We need the long beam of a sack gripper's frame, 80 a year. Two lie parallel, and everything that swings hangs from them. Measure from the beam's middle.

- Two cross beams, 40 wide and 80 high, butt against its inner face at 118 either way. Each end has M8 threads 20 above and below mid-height.
- A plate lies on top, held at 39 and 118 either way.
- Under each end hangs a shaft bearing with bolts 82 apart. The operator must be able to clamp its centre anywhere from 127 to 269 out.
- A cylinder anchor on the outer face, with screws on a 40 x 40 grid, must slide by the same 142 mm.

A bearing pulls down with about 400 N and along the beam with up to 1,540 N. The air is dusty. Keys must reach every screw once the frame is closed.

Two things must clamp anywhere along 142 mm, so I want continuous slots rather than rows of holes. Stock 40 x 80 profile in 6063, anodised, has them on every face, and its side slots lie 40 apart, as the anchor's screws do. It needs only sawing and four drilled holes.

The length follows from the outermost bearing: 269 to its centre, 41 to its bolt and 14 for the long end of a slot nut make 324, so the rail is 648 long.

At that setting the bearing's 400 N acts 151 mm beyond the last plate screw, which is 60 N m. The profile stands on edge to take it 80 deep.

The cross beams' screws have their heads inside the inner slot. Four 7 mm holes, drilled right through at 118 either way and 20 above and below the middle, let a 5 mm key reach them from outside.

The model, in build123d:

```python
"""Rail."""

from build123d import *

PROFILE_W, PROFILE_H, PROFILE_R = 40, 80, 3
GRID = 20  # middle of the section to the cores and the side slots
SLOT_MOUTH, SLOT_LIP, SLOT_WIDE, SLOT_STEP, SLOT_DEEP = 8.2, 4.5, 20, 7.5, 12.2
CORE_D = 6.8
PROFILE_SKIN, CORNER_VOID = 2.5, 5  # hollows of the profile
RAIL_L = 648
CROSS_X = 118
ACCESS_D = 7  # key holes to the connector screws
CUT = Mode.SUBTRACT


def profile_section():
    """The 40 x 80 section: six slots, two cores, a middle hollow and four corner hollows."""
    floor = SLOT_WIDE / 2 - (SLOT_DEEP - SLOT_STEP)
    half = [(SLOT_MOUTH / 2, 1), (SLOT_MOUTH / 2, -SLOT_LIP), (SLOT_WIDE / 2, -SLOT_LIP), (SLOT_WIDE / 2, -SLOT_STEP), (floor, -SLOT_DEEP)]
    slots = [((0, PROFILE_H / 2), 0), ((0, -PROFILE_H / 2), 180)] + [((side * PROFILE_W / 2, z), -90 * side) for side in (1, -1) for z in (GRID, -GRID)]
    wall, waist = PROFILE_W / 2 - PROFILE_SKIN, GRID - SLOT_WIDE / 2 - PROFILE_SKIN
    quarter = [(wall, waist), (SLOT_WIDE / 2, waist), (floor, SLOT_DEEP)]
    upper = quarter + [(-x, y) for x, y in reversed(quarter)]
    with BuildSketch() as section:
        Rectangle(PROFILE_W, PROFILE_H)
        outer = [Vector(v) for v in section.vertices()]
        with Locations(*(Location(place, turn) for place, turn in slots)):
            Polygon(*reversed(half), *((-x, y) for x, y in half), align=None, mode=CUT)
        Polygon(*upper, *((-x, -y) for x, y in upper), align=None, mode=CUT)
        with GridLocations(2 * wall - CORNER_VOID, PROFILE_H - 2 * PROFILE_SKIN - CORNER_VOID, 2, 2):
            Rectangle(CORNER_VOID, CORNER_VOID, mode=CUT)
        fillet([v for v in section.vertices() if Vector(v) not in outer], 0.6)
        fillet([v for v in section.vertices() if Vector(v) in outer], PROFILE_R)
        with Locations((0, GRID), (0, -GRID)):
            Circle(CORE_D / 2, mode=CUT)
    return section.sketch


section = Plane.YZ * profile_section()
with BuildPart() as rail:
    extrude(section, RAIL_L / 2, both=True)
    with BuildSketch(Plane.XZ):  # a key reaches the connector screws through these
        with GridLocations(2 * CROSS_X, 2 * GRID, 2, 2):
            Circle(ACCESS_D / 2)
    extrude(amount=PROFILE_W, both=True, mode=CUT)

result = rail.part
```
